One air hose feeds the five digits of a therapy glove, and this part splits the flow behind the wrist.

- The hose arrives from one side, in line with the part. A tube for the thumb leaves at the opposite end.
- Four finger tubes leave forward, at right angles. They run to four cocks at 13 mm spacing, centred on the part, whose shoulders lie 29.5 mm ahead of the hose's line. The tubes may bend a little on the way.
- All tubes are polyurethane, 6 mm outside and 4 mm inside, pushed on by hand.
- Air: 5 l/min in all, from -80 to +140 kPa.
- It should stay within the 72 mm width of the cuff, and be light.
- 40,000 a year.

A straight pipe with four side outlets is the shortest way to serve these six tubes. The body is 6.4 mm thick and, with a barb at each end, 61 mm long, within the cuff's 72 mm. The outlets stand at the cocks' 13 mm spacing, which leaves 7 mm between tubes, and the four finger tubes run straight.

Outlets at 10 mm would make the body 9 mm shorter, but the outer two tubes would have to shift sideways by 4.5 mm. The cocks' barbs are 7 mm long too, so only 10 mm of each tube is free, and 4.5 mm sideways would bend it to a radius of about 7 mm. Polyurethane tube of this size needs about 15 mm, so the index and little fingers' tubes could kink and shut off their air.

The tubes' designer is asked to cut the four finger tubes straight, 24 mm long, and the thumb's tube 4.5 mm shorter than for outlets at 10 mm. The thumb's tube then bends to a radius of 19 mm, which is still above 15 mm.

Each barb is 7 mm long and swells to 4.9 mm, which stretches the 4 mm tube and seals it. The airway is 2.6 mm at the mouth. Along the body it narrows inward by 0.5° a side so that the cores can be drawn, and is still 2.1 mm where the two long cores meet. In the four finger outlets it narrows to 1.8 mm. The thinnest wall is 0.6 mm, at the barbs' tips.

Acetal is stiff enough for such thin barbs. Three side cores form all six airways: one at each end, and one with four pins. At the inner two outlets the pins land on a long core of only 2.2 mm. With a draft of 0.5° their tips would be 2.4 mm wide. They would need thin lips round the core, which soon break and let flash into the airway. So the four pins taper to 1.8 mm at their tips, and land nearly 0.2 mm inside the core's width on each side.

CAD program (build123d, mm):

```python
"""Manifold."""

import math
from collections import namedtuple
from build123d import *

HOSE_D = 6
BARB_L, BARB_D, BARB_NECK, BARB_TIP, BARB_CONE, AIRWAY = 7, 4.9, 4.2, 3.8, 3, 2.4
LONG, SHORT, STUBBY = ("End", "Middle", "Knuckle"), ("End", "Short middle", "Short knuckle"), ("Thumb", "Short knuckle")
Digit = namedtuple("Digit", "name tip lean aside sections cock")
DIGITS = THUMB, INDEX, MIDDLE, RING, LITTLE = (  # data for the whole glove; this part uses only the number of fingers
    Digit("thumb", (-100, 119.5), -32, 0, STUBBY, (-40, 11, 18, -70)),
    Digit("index", (-36, 195), -7, 0, LONG, (-3.5, 18, 0, 0)),
    Digit("middle", (2.5, 212), 2, 0, LONG, (9.5, 18, 0, 0)),
    Digit("ring", (42.5, 201), 11, 0, LONG, (22.5, 18, 0, 0)),
    Digit("little", (71, 163), 20, 4.5, SHORT, (35.5, 18, 0, 70)))
FINGERS = DIGITS[1:]
MANIFOLD_L = 47
MANIFOLD_D = 6.4
OUTLET_PITCH = 13  # as the cocks, so that the finger tubes run straight
OUTLET_L = 5.5
CORE_DRAFT = 0.5
PIN_TIP = 1.8  # the outlets' core pins land on the long cores, and must be narrower


def turned(profile):
    """A solid of revolution about Z from (radius, z) corners."""
    with BuildPart() as part:
        with BuildSketch(Plane.XZ):
            Polygon(*profile, align=None)
        revolve(axis=Axis.Z)
    return part.part


def barb_profile(z=0):
    return [(BARB_NECK / 2, z), (BARB_NECK / 2, z + BARB_L - BARB_CONE), (BARB_D / 2, z + BARB_L - BARB_CONE), (BARB_TIP / 2, z + BARB_L)]


def spigot(way, reach, d=HOSE_D, at=(0, 0, 0)):
    """An arm of diameter d and length reach that ends in a barb."""
    return Plane(at, z_dir=way) * turned([(0, 0), (d / 2, 0), (d / 2, reach), *barb_profile(reach), (0, reach + BARB_L)])


OUTLETS = [(k - 1.5) * OUTLET_PITCH for k in range(len(FINGERS))]


def manifold_core(way, reach, at=(0, 0, 0), tip=0):
    """A core pin, widest at the barb's mouth. It narrows to the width tip, or else by the core draft."""
    length = reach + BARB_L
    tip_r = tip / 2 or AIRWAY / 2 + 0.1 - length * math.tan(math.radians(CORE_DRAFT))
    return Plane(at, z_dir=way) * Solid.make_cone(tip_r, AIRWAY / 2 + 0.1, length)


def manifold_body():
    with BuildPart() as body:
        add([spigot((way, 0, 0), MANIFOLD_L / 2, MANIFOLD_D) for way in (1, -1)])
        add([spigot((0, 1, 0), OUTLET_L, HOSE_D - 0.6, (x, 0, 0)) for x in OUTLETS])
    return body.part


with BuildPart() as manifold:
    add(manifold_body())
    add([manifold_core((way, 0, 0), MANIFOLD_L / 2) for way in (1, -1)], mode=Mode.SUBTRACT)
    add([manifold_core((0, 1, 0), OUTLET_L, (x, 0, 0), PIN_TIP) for x in OUTLETS], mode=Mode.SUBTRACT)

result = manifold.part
```
